Two coaxial knobs hang under the right side of a microscope's stage. This part carries them and moves with the stage's top plate, to whose underside it is fixed. Measure down from that underside, and sideways from the knobs' upright axis.

The outer shaft is 9.95 mm thick. Its pinion, 15 mm over the teeth, lies from 1 to 5.2 mm down and must rest on this part, with the weight of both knobs. A 5 mm shaft turns inside it and is guided in the plate above. The pinion meshes with a fixed rack, from 1 to 5 mm down, whose teeth begin 6.5 mm toward the stage's middle.

The plate ends 10 mm outward and has M3 threads 3 mm outward, at 13 mm in front and 13.5 mm behind. At full travel a fixed scale comes to 19 mm in front. Forcing a knob with 0.1 N m loads the pinion with 14 N. We need 3,000 a year; the part is wiped with ethanol.

The block is a bearing with a pocket above it. At 35 x 18 x 10 mm it is milled from aluminium bar in two set-ups and anodised.

The pinion turns in a pocket of 16.5 mm, and its teeth rest on the floor 5.2 mm down. Below, a reamed 10 mm bore, 4.8 mm long, guides the outer shaft. So short a bore would let the knobs swing if it were alone, but the inner shaft, held in the plate above, helps to keep them upright.

Toward the rack the upper part is cut away, so that the teeth can meet. The lower part runs on under the rack by 1.5 mm, with 0.2 mm between them. This gives the bore 3 mm of wall on that side. Cut off at the step, the block would leave the bore open on that side.

Two countersunk M3 screws hold the block from below, on either side of the pocket. Its front face is 17 mm from the axis and so stays 2 mm clear of the fixed scale.

CAD program (CadQuery, mm):

```python
"""Knob block, in the microscope's axes: x runs to the back, y toward the stage's middle, z up.

The top plate's underside is at z = 165.5, the knobs' axis at x = 48, y = -60.
"""

import cadquery as cq

CLEAR = {2: 2.4, 2.5: 2.9, 3: 3.4, 4: 4.5, 5: 5.5}

STAGE_Z = 164.5  # top of the fixed rack, 1 mm below the top plate
STAGE_Y = 70
PLATE_Z = STAGE_Z + 1
DRIVE = (48, -60)
Y_RACK_Z = STAGE_Z - 4
BLOCK_X, BLOCK_Y, BLOCK_Z, BLOCK_FLOOR, BLOCK_STEP = (31, 66), (-STAGE_Y, -52), 155.5, Y_RACK_Z - 0.2, -55.5
BLOCK_SINK = round(2.24 * 3 + 0.05, 1)  # countersink for ISO 10642
BLOCK_BORE, PINION_ROOM = 10, 16.5

step = cq.Workplane(origin=(0, BLOCK_STEP, BLOCK_FLOOR)).box(70, -BLOCK_STEP, PLATE_Z - BLOCK_FLOOR, centered=False)

result = (
    cq.Workplane(origin=(BLOCK_X[0], BLOCK_Y[0], BLOCK_Z))
    .box(BLOCK_X[1] - BLOCK_X[0], BLOCK_Y[1] - BLOCK_Y[0], PLATE_Z - BLOCK_Z, centered=False)
    .edges("|Z")
    .fillet(1.5)
    .cut(step)
    .faces(">Z")
    .workplane(origin=(*DRIVE, PLATE_Z))
    .cboreHole(BLOCK_BORE, PINION_ROOM, PLATE_Z - BLOCK_FLOOR)
    .faces("<Z")
    .workplane(origin=(0, -63, BLOCK_Z))
    .pushPoints([(x, 0) for x in (35, 61.5)])
    .cskHole(CLEAR[3], BLOCK_SINK, 90)
)
```
